When somebody tugs an optical cable, the pull has to end in metal and not in the glass. This part holds the cable's strength member, a rod or yarn bundle of 1.2 to 4 mm, just inside a fibre drawer.

It stands on the drawer's floor, where an M4 screw comes up from below and reaches 4.8 mm into it. The member arrives horizontally from a gland 68 mm behind, whose axis is 14 mm above the part's foot; a couple of millimetres off that line does no harm. Loose fibre tubes run past on both sides, so keep it slim, 12 mm across at most. Above the foot there are 35 mm free, and the installer's screwdriver comes from above. The pull is 100 N along the cable. Two per drawer, 8,000 a year.

A round post is the slimmest thing for tubes to pass, and it can be turned from bar. I use 8 mm free-cutting steel, 11SMnPb30, 20 mm high, with black zinc.

The member goes through a 4.2 mm cross hole, 12 mm above the foot, and an M4 screw from the top pinches it. The upper thread runs right into the hole, so the screw's tip can follow a member down to 1.2 mm.

The foot is tapped 6 mm deep for the 4.8 mm that the floor screw reaches, with the drill going on to 7.2 mm for the tap's lead. That still leaves solid metal under the cross hole.

At 100 N the foot sees 100 x 12 = 1,200 Nmm, which over the tapped section is about 25 MPa, so the post is far from its limit. How well the pinch holds each kind of member has to be tried. The cross hole is drilled in a jig.

The model, in OpenSCAD:

```openscad
// Cable anchor. A slim post that the tubes pass: a strength member of 1.2 to 4 mm goes through it, and a screw from above pinches it.

$fn = 96;

ANCHOR_D = 8;
ANCHOR_H = 20;
MEMBER_Z = 12;
MEMBER_HOLE = 4.2;
ANCHOR_TAP = 6;
ANCHOR_DRILL = 7.2;

eps = 0.01;

module member_hole() {
    translate([0, 0, MEMBER_Z])
        rotate([90, 0, 0])
            cylinder(d = MEMBER_HOLE, h = 2 * ANCHOR_D, center = true);
}

module anchor() {
    difference() {
        cylinder(d = ANCHOR_D, h = ANCHOR_H);
        member_hole();

        // tapped M4 from both ends
        translate([0, 0, MEMBER_Z])
            cylinder(d = 4, h = ANCHOR_H - MEMBER_Z + eps);
        translate([0, 0, -eps])
            cylinder(d = 4, h = ANCHOR_TAP + eps);
        translate([0, 0, -eps])
            cylinder(d = 3.3, h = ANCHOR_DRILL + eps);
    }
}

anchor();
```
